One button starts and stops a robot vacuum, and a lamp beneath it, 8 mm toward the front, must show through; 60,000 are made a year. Taking the housing's seat as zero height, on the button's axis, it moves in a frame whose inside is a rounded triangle (8.8 mm radii about x ±8, y −10 and 5.8 mm about y 17) up to 5 mm, where a ledge narrows it by 0.9 mm all round as far as the top at 6.6 mm. Below the seat a 4.4 mm hole, 6 mm deep, leads to a switch whose top lies at −13.8 mm and which needs 1.6 N over 0.25 mm.

Because the lamp shines through it, the button is moulded in smoked polycarbonate. Its top ends 0.2 mm below the frame's, with 0.25 mm of room round it. A wider skirt below stays under the ledge, so the button cannot fall out and needs no clip of its own.

The skirt is 1.6 mm thick and hollow inside. It leaves 0.5 mm under the ledge and 0.75 mm over the seat. The switch therefore ends the 0.25 mm stroke, and the frame never clamps the button.

A cross-shaped stem, 4 mm over its arms and 1.2 mm thick at the root, reaches 18.1 mm down to the switch. The cross is stiff for its length and has no thick core. Its arms are 57% as thick as the 2.1 mm top, where 60% is the usual limit, and still 0.8 mm thick at the tip. Arms of 1.5 mm would be 71% as thick as the top, and might leave a sink mark in the visible face. The stem tapers by 0.6° a side, which also gives it room in the hole.

The model, in OpenSCAD:

```openscad
// Button. Heights are measured from the floor under the robot: the housing's seat lies at BEZEL_Z, 72.4 mm up. The front is -y.

$fn = 96;
eps = 0.01;

DRAFT = 1;
FINE_DRAFT = 0.6;  // ribs, bosses and bores
STEM_ARM = 1.2;  // at the root; under 60% of the top's thickness, against sink marks
BUTTON_CORNER_X = 8;
BUTTON_CORNER_Y = -10;
BUTTON_CORNER_R = 10;
BUTTON_TIP_Y = 17;
BUTTON_TIP_R = 7;
BEZEL_TOP = 79;
BEZEL_RIM = 2.1;
BEZEL_Z = 72.4;
BEZEL_WALL = 1.2;
BEZEL_LEDGE = 77.4;
STEM_D = 4;
BUTTON_STROKE = 0.25;
BUTTON_FLOAT = 0.5;  // the button rides on its switch, with this much room beyond each end of the stroke
BOARD_Z = 52;
BOARD_T = 1.6;
SWITCH_H = 5;
TOP_FILLET = 0.4;

skirt = BEZEL_Z + BUTTON_STROKE + BUTTON_FLOAT;
shoulder = BEZEL_LEDGE - BUTTON_FLOAT;
top = BEZEL_TOP - 0.2;
roof = shoulder - 0.2;

// The button's rounded triangle: x, y and radius of each corner
button_corners = [
    [-BUTTON_CORNER_X, BUTTON_CORNER_Y, BUTTON_CORNER_R],
    [BUTTON_CORNER_X, BUTTON_CORNER_Y, BUTTON_CORNER_R],
    [0, BUTTON_TIP_Y, BUTTON_TIP_R]
];

// The rounded triangle from the height root up to the height tip; it narrows by the draft on the way.
module button_prism(grow, root, tip, draft) {
    height = tip - root;
    hull()
        for (c = button_corners)
            translate([c[0], c[1], root])
                cylinder(h = height, r1 = c[2] + grow, r2 = c[2] + grow - height * tan(draft));
}

// A disc with its upper edge rounded
module rounded_disc(r, height, fillet) {
    rotate_extrude()
        polygon(concat(
            [[0, 0], [r, 0]],
            [for (a = [0 : 7.5 : 90])
                [r - fillet + fillet * cos(a), height - fillet + fillet * sin(a)]],
            [[0, height]]
        ));
}

// The rounded triangle with straight sides and a rounded upper edge
module button_cap(grow, root, tip, fillet) {
    hull()
        for (c = button_corners)
            translate([c[0], c[1], root])
                rounded_disc(c[2] + grow, tip - root, fillet);
}

// A rectangular bar from the height root down to the height tip; it narrows by the draft on the way.
module stem_bar(length, width, root, tip, draft) {
    height = root - tip;
    inset = 2 * height * tan(draft);
    translate([0, 0, root])
        mirror([0, 0, 1])
            linear_extrude(height = height, scale = [(length - inset) / length, (width - inset) / width])
                square([length, width], center = true);
}

union() {
    difference() {
        union() {
            button_prism(-BEZEL_WALL - 0.3, skirt, shoulder, FINE_DRAFT);
            button_cap(-BEZEL_RIM - 0.25, shoulder - eps, top, TOP_FILLET);
        }
        button_prism(-BEZEL_WALL - 1.9, skirt - eps, roof, DRAFT);
    }
    // Cross-shaped stem down to the switch
    for (size = [[STEM_D, STEM_ARM], [STEM_ARM, STEM_D]])
        stem_bar(size[0], size[1], roof + eps, BOARD_Z + BOARD_T + SWITCH_H, FINE_DRAFT);
}
```
